Hot refrigerant gas at up to 38 bar must pass from a rotary compressor to a fixed condenser. The compressor floats on rubber, shakes at 58 Hz and jerks when it starts and stops.

Datum: the mouth of its discharge port, x to the right, y rearward, z up. The port opens upward with a 6.1 mm bore. The condenser's tube opens to the left at x = -11, y = 100, z = 20, also with a 6.1 mm bore. Both joints are brazed, with a 6 mm lap.

The compressor's shell is 99 mm across, with its axis at x = 15, y = -22. The cabinet's side is at x = -61 and its top at z = 44. Another 6 mm tube comes down at x = -41, y = 82, from z = 9. Keep 4 mm from it and 5 mm from the compressor's shell. Annual quantity 200,000.

A short, straight link would be stiff and pass the shaking into its brazed joints, so I give the tube length that can flex. From the port it rises to z = 30, crosses to x = -41 beside the compressor, drops 138 mm, steps 42 mm rearward and climbs 128 mm again before it turns to the condenser. The two long legs bend easily in both horizontal directions. The run passes above the other tube with about 9 mm between them, and keeps about 15 mm from the compressor's shell.

It is 6 × 0.5 mm copper, about 425 mm long, made on a CNC bender. Its six bends all have a 16 mm radius, so one bending tool does them, with straight metal between them to clamp. Both ends are straight for the 6 mm laps. At 38 bar the hoop stress is 3.8 × 6 / (2 × 0.5) = 23 MPa.

CAD program (CadQuery, mm):

```python
"""Discharge tube. The solid's origin is its end in the condenser, at x = -5, y = 100, z = 20 from the port's mouth."""

import math
import cadquery as cq

STEEL = 1
PAN_Z = 30
FLOOR = PAN_Z + STEEL
TUBE_PITCH = 21
STUB = 10
LAP = 6
ROW_PITCH = TUBE_PITCH * math.cos(math.radians(30))  # wide enough for a return bend from row to row
COND_X, COND_Y, COND_Z, COND_TUBES = -150, 345, FLOOR, 12
COMP_X, COMP_Y, COMP_Z = -135, 250, 45
DISCHARGE_PORT = cq.Vector(-15, 22, 213)
LINE_D = 6
LINE_WALL = 0.5
BEND_R = 16
LOOP_Y = (288, 330)
LOOP_Z = (150, 288)
STRAINER_X = -191


def tube_holes(count):
    """Tube centres (y, z) in a fin: up the front row, then up the rear row."""
    return [((row + 0.5) * ROW_PITCH, (k + 0.25 + row / 2) * TUBE_PITCH) for row in (0, 1) for k in range(count)]


COND = cq.Vector(COND_X, COND_Y, COND_Z)
COMP = cq.Vector(COMP_X, COMP_Y, COMP_Z)
COND_ENDS = [COND + cq.Vector(-STEEL - STUB, y, z) for y, z in tube_holes(COND_TUBES)]
COND_IN = COND_ENDS[-1]


def route(start, *moves):
    """Corners of a run from start; each move gives the coordinates that change."""
    corners = [start]
    for move in moves:
        corners.append(cq.Vector(*(move.get(axis, old) for axis, old in zip("xyz", corners[-1].toTuple()))))
    return corners


HOT = COMP + DISCHARGE_PORT
DISCHARGE = route(COND_IN + cq.Vector(LAP, 0, 0), dict(x=STRAINER_X), dict(y=LOOP_Y[1]), dict(z=LOOP_Z[0]),
                  dict(y=LOOP_Y[0]), dict(z=LOOP_Z[1]), dict(x=HOT.x, y=HOT.y), dict(z=HOT.z - LAP))


def bent_path(points, radius):
    """Straight runs joined by bends; every corner is square."""
    edges = []
    start = points[0]
    for before, corner, after in zip(points, points[1:], points[2:]):
        u = (before - corner).normalized() * radius
        v = (after - corner).normalized() * radius
        middle = corner + (u + v) * (1 - math.sqrt(0.5))
        edges.append(cq.Edge.makeLine(start, corner + u))
        edges.append(cq.Edge.makeThreePointArc(corner + u, middle, corner + v))
        start = corner + v
    edges.append(cq.Edge.makeLine(start, points[-1]))
    return cq.Wire.assembleEdges(edges)


def tubing(path, d, wall):
    return cq.Workplane("YZ").circle(d / 2).circle(d / 2 - wall).sweep(path)


corners = DISCHARGE
d = LINE_D
wall = LINE_WALL

path = bent_path([p - corners[0] for p in corners], BEND_R)

result = tubing(path, d, wall)
```
